Design the pinion that drives both jaws of a gripper. Two racks of module 0.6 and 20° face each other with their pitch lines 12 mm apart, and their teeth stand from 0 to 7 mm above the shoulder of the drive shaft. Above that 8 mm shoulder the shaft has a stub 4.2 mm high, 5.95 mm across its round and 4.95 mm across four flats, with an M3 thread in its end. A cover lies 7.5 mm above the shoulder, and fixed walls stand 14.4 mm apart along the racks' travel. The torque is 1.68 N m either way; usually both racks share it, but one may take all 280 N. It turns just over one revolution and back, greased, in a place that splashes can reach. We build 1,500 grippers a year.

Pitch lines 12 mm apart at module 0.6 give 20 teeth, enough to avoid undercut without shifting the profile. The tips measure 13.2 mm, which leaves 0.6 mm to each fixed wall.

With 280 N on one tooth over the full 7 mm face, bending is roughly 280 / (7 x 0.6 x 0.32) = 210 MPa, reversing. The same few teeth take it on every grip, so I want a hard flank over a tough core: 16MnCr5, turned, hobbed and case-hardened, then blackened.

The bore is broached with four flats to match the stub, since a key slot would not leave much of a 6 mm shaft. The flats end 4.5 mm up, 0.3 mm above the stub, so a washer clamps the pinion and not the shaft's end. A recess 7.6 mm wide takes that washer and most of the screw's head, which keeps them under the cover.

The part in CadQuery (millimetres):

```python
"""Pinion."""

from math import acos, cos, degrees, hypot, pi, radians, sin, tan
import cadquery as cq

LEAD = 0.3  # chamfer of the tooth tips at both faces, and of the recess's rim
RACK_H = 7
PRESSURE_ANGLE, BACKLASH = 20, 0.03
RACK_MODULE, PINION_TEETH = 0.6, 20
PINION_R = RACK_MODULE * PINION_TEETH / 2
PINION_H = RACK_H
PINION_BORE, PINION_FLAT, PINION_RECESS_D, PINION_SEAT = 6, 2.5, 7.6, 4.5


def polar(r, angle):
    return r * cos(radians(angle)), r * sin(radians(angle))


def chamfered(corners):
    """The points (diameter, z) of a turned section with its chamfers."""
    points = []
    for before, (d, z, size), after in zip(corners[-1:] + corners, corners, corners[1:] + corners):
        for other in (before, after) if size else ():
            run = hypot((other[0] - d) / 2, other[1] - z)
            points.append((d + (other[0] - d) * size / run, z + (other[1] - z) * size / run))
        points += [] if size else [(d, z)]
    return points


def tooth(module, teeth, thin, root, tip):
    """One flank of an involute tooth from root to tip, as (radius, degrees from the tooth's middle)."""
    pitch_r, angle = module * teeth / 2, radians(PRESSURE_ANGLE)
    base = pitch_r * cos(angle)
    half = (module * pi / 2 - thin) / (2 * pitch_r) + tan(angle) - angle
    flank = [(r, degrees(half - tan(acos(base / r)) + acos(base / r))) for r in (base, base + 0.4 * (tip - base), tip)]
    return [(root, flank[0][1])] + flank


def spur(module, teeth):
    r = module * teeth / 2
    return tooth(module, teeth, BACKLASH, r - 1.25 * module, r + module)


PINION_D = 2 * (PINION_R + RACK_MODULE)
PINION_SECTION = [
    (2 * PINION_FLAT, 0, 0.7), (PINION_D, 0, LEAD), (PINION_D, PINION_H, LEAD),
    (PINION_RECESS_D, PINION_H, LEAD), (PINION_RECESS_D, PINION_SEAT, 0), (2 * PINION_FLAT, PINION_SEAT, 0)]


def toothed(flank, teeth):
    """A gear's outline, with a tooth on +x."""
    root_r, root_angle = flank[0]
    tip_r = flank[-1][0]
    outline = cq.Workplane("XY").moveTo(*polar(root_r, -root_angle))
    for k in range(teeth):
        middle = 360 * k / teeth
        rise, fall = ([polar(r, middle + way * a) for r, a in flank] for way in (-1, 1))
        outline = (
            outline.lineTo(*rise[1])
            .threePointArc(rise[2], rise[3])
            .threePointArc(polar(tip_r, middle), fall[3])
            .threePointArc(fall[2], fall[1])
            .lineTo(*fall[0])
            .threePointArc(polar(root_r, middle + 180 / teeth), polar(root_r, middle + 360 / teeth - root_angle))
        )
    return outline.close()


# four flats drive the pinion
bore = (
    cq.Workplane("XY")
    .circle(PINION_BORE / 2)
    .extrude(PINION_SEAT)
    .intersect(cq.Workplane("XY").rect(2 * PINION_FLAT, 2 * PINION_FLAT).extrude(PINION_SEAT))
)

pinion = (
    cq.Workplane("XZ")
    .polyline([(d / 2, z) for d, z in chamfered(PINION_SECTION)])
    .close()
    .revolve(360, (0, 0, 0), (0, 1, 0))
    .intersect(toothed(spur(RACK_MODULE, PINION_TEETH), PINION_TEETH).extrude(PINION_H))
    .cut(bore)
)

result = pinion
```
